We need the piece that joins a six-axis industrial arm to a concrete floor. Take the waist axis as datum.

- Floor: four M20 anchors on a 630 mm circle, at 45° to the arm's x axis.
- Arm: a foot 375 mm square and 24 mm thick, held by four M16 screws at (±167.5, ±167.5). They are put in from above.
- Location: two 12 mm dowels at (−128, −160) and (128, 160).

About 300 kg stands on it. An emergency stop tips the arm with about 4.5 kN m and twists it with 2.2 kN m. The floor is wet. The arm may be taken off and put back, and must then return to its place. We build 300 a year.

The anchors stand outside the foot, so the plate has to carry the tipping moment from one screw pattern to the other. The worst case tips the arm along a diagonal, where one anchor pulls with up to 4,500 / 0.63 = 7.1 kN, at 78 mm from the nearest foot screw. Over a strip 100 mm wide, less the 16 mm thread, and 25 mm thick that bends the steel to 64 MPa, so plain S235 is ample.

The 25 mm also gives the M16 threads about one and a half diameters, so no nuts are needed under the plate.

A disc of 700 mm leaves 24 mm of steel outside each 22 mm anchor hole. It is cut by laser. The M16 threads and the two 12 mm dowel holes are then finished in one jig, because their positions bring the arm back to its place. Paint protects it from the wet floor.

CAD program (build123d, mm):

```python
"""Mounting plate."""

import math
from collections import namedtuple
from build123d import *

PX = (1, 0, 0)
PY = (0, 1, 0)
PZ = (0, 0, 1)
CUT = Mode.SUBTRACT
Holes = namedtuple("Holes", "out points d depth tapped sink_d sink fine", defaults=(False, 0, 0, 0))  # out: the way the face looks; fine: the pitch, if not coarse


def seat(at, out):
    """The plane of a face that lies at a point and looks one way."""
    return Plane(at, x_dir=PY if abs(out[0]) == 1 else PX, z_dir=out)


def polar(r, angle):
    return r * math.cos(math.radians(angle)), r * math.sin(math.radians(angle))


def ring(pcd, count, start=0):
    return [polar(pcd / 2, start + 360 * k / count) for k in range(count)]


def grid(a, b):
    return [(-a / 2, -b / 2), (a / 2, -b / 2), (a / 2, b / 2), (-a / 2, b / 2)]


def holes(at, out, pattern, *sizes):
    return Holes(out, [tuple(seat(at, out).from_local_coords(p)) for p in pattern], *sizes)


PITCH = {3: 0.5, 4: 0.7, 5: 0.8, 6: 1, 8: 1.25, 10: 1.5, 12: 1.75, 16: 2}
ORIGIN = (0, 0, 0)
FOOT_DOWEL = (12, 40)
PLATE_D, PLATE_T = 700, 25
FOOT_PITCH = 335
ANCHORS = holes((0, 0, PLATE_T), PZ, ring(630, 4, 45), 22, PLATE_T)  # clear of the foot, and of the arm's connector box, which stands out over the plate toward -x and is 220 wide
PLATE_THREADS = holes((0, 0, PLATE_T), PZ, grid(FOOT_PITCH, FOOT_PITCH), 16, PLATE_T, True)
PLATE_DOWELS = holes((0, 0, PLATE_T), PZ, grid(256, 320)[::2], FOOT_DOWEL[0], PLATE_T)


def pin(at, out, d, length, end_d=None):
    plane = Plane(at, z_dir=Vector(out) * length)
    return Solid.make_cylinder(d / 2, abs(length), plane) if end_d is None else Solid.make_cone(d / 2, end_d / 2, abs(length), plane)


def rod(at, out, d, length, end_d=None, mode=Mode.ADD):
    add(pin(at, out, d, length, end_d), mode=mode)


def pitch_of(h):
    return h.fine or PITCH[h.d]


def drill(*patterns):
    """Plain, counterbored and tapped holes; a tap's drill goes three pitches deeper."""
    for h in patterns:
        steps = [(h.d, h.depth)] + ([(h.sink_d, h.sink)] if h.sink else []) + ([(h.d - pitch_of(h), h.depth + 3 * pitch_of(h))] if h.tapped else [])
        for d, depth in steps:
            add([pin(p, h.out, d, -depth) for p in h.points], mode=CUT)


with BuildPart() as plate:
    rod(ORIGIN, PZ, PLATE_D, PLATE_T)
    drill(ANCHORS, PLATE_THREADS, PLATE_DOWELS)

result = plate.part
```
